Make me a window for a sheet-steel cover over a tube track. The cover's top has an opening of 198 x 156 with 6 mm corners, through which staff watch the tubes.

The window goes on the underside, held by foam tape 9 wide and 0.6 thick round the opening. Centred on that opening, the flat metal there is 258 long and 190 wide; beyond it the cover curves away. Below there is ample height.

Somebody will press on it with a hand, say 50 N. It is cleaned with water-based disinfectant. 100 a year.

Clear, flat and light: a plain rectangle of 3 mm acrylic, laser cut, which also leaves clean edges. Acrylic suits the water-based cleaner; alcohol would craze it.

The size is 218 x 176. That laps the opening by 10 mm all round, enough for the 9 mm tape, and stays on the flat metal with 7 mm to spare on each long side. The corners have a radius of 6.

A hand presses the pane away from its tape. The tape covers about 218 x 176 - 200 x 158 = 6,800 mm², so 50 N pulls on it with only 0.007 MPa. No screws are needed, and no holes from which cracks could start.

CAD program (FreeCAD, mm):

```python
"""Inner pane."""

import FreeCAD as App
import Part
from FreeCAD import Vector

PANE = 3
PANE_LAP = 10
INNER_HOOD = (6, 266)
HOOD_WINDOW_W = 156
HOOD_WINDOW_IN = 31


def flat_pane(length, width, radius):
    l = length + 2 * PANE_LAP
    w = width + 2 * PANE_LAP
    piece = Part.makeBox(l, w, PANE, Vector(-l / 2, -w / 2, 0))
    corners = [e for e in piece.Edges if abs(e.CenterOfMass.z - PANE / 2) < 1e-6]
    return piece.makeFillet(radius, corners)


x0, x1 = INNER_HOOD
INNER_WINDOW = (x1 - x0 - 2 * HOOD_WINDOW_IN, HOOD_WINDOW_W, 6)

result = flat_pane(*INNER_WINDOW)
Part.show(result)
```
